An ABS tray on a sorting robot is lifted by two arms that both lie ahead of its middle. Two rails, 42 mm to either side of the centre line, tie tray and arms together. y runs rearward from the tray's middle.

- Arms: M4 threads in their top faces at y = -126 and -64.
- Tray: M3 inserts at y = -95, -32, 64 and 126, in bosses that end 8 mm above the arms.
- Worst static load on one rail: 54 N at y = 50 from an off-centre parcel, and 5 N at y = 0 from the tray.
- Room: 30 mm wide, and 170 mm each way from the middle.
- Temperature 5 to 40 °C. The tray grows more than metal does.
- The rails show when the tray is up, and should match its colour.
- 6,000 a year.

The load hangs behind the rear arm, so the rail is a cantilever from y = -64: 54 × 0.114 + 5 × 0.064 = 6.5 N m. Flat 6061 bar, 20 x 8, fills the height given. At the rear arm's 4.5 mm hole it sees 6.5 N m / 165 mm3 = 39 MPa, and it bends about 0.7 mm under the parcel.

A plain bar needs only sawing and drilling in a jig. It is 276 long, which covers the outermost fixings with 12 mm to spare at each end.

The four tray holes are 3.6 for M3 screws. Over the 221 mm between the outer ones, ABS grows about 0.5 mm more than aluminium across the full temperature range, and the holes let it.

The rail is powder coated in the tray's colour, except where it is clamped, since paint there would creep and loosen the screws.

The part in build123d (millimetres):

```python
"""Tray rail."""

from build123d import *

ARM_YS = (-126, -64)
RAIL_W = 20
RAIL_T = 8
RAIL_L = 276
RAIL_SCREW_YS, RAIL_HOLE = (-95, -32, 64, 126), 3.6  # wide holes, for the tray's growth when warm
CLEAR = {2: 2.2, 3: 3.4, 4: 4.5, 5: 5.5, 6: 6.6}  # ISO 273 clearance holes
ON = (Align.CENTER, Align.CENTER, Align.MIN)

with BuildPart() as rail:
    Box(RAIL_W, RAIL_L, RAIL_T, align=ON)
    for d, ys in ((CLEAR[4], ARM_YS), (RAIL_HOLE, RAIL_SCREW_YS)):
        with Locations(*[(0, y) for y in ys]):
            Hole(d / 2)

result = rail.part
```
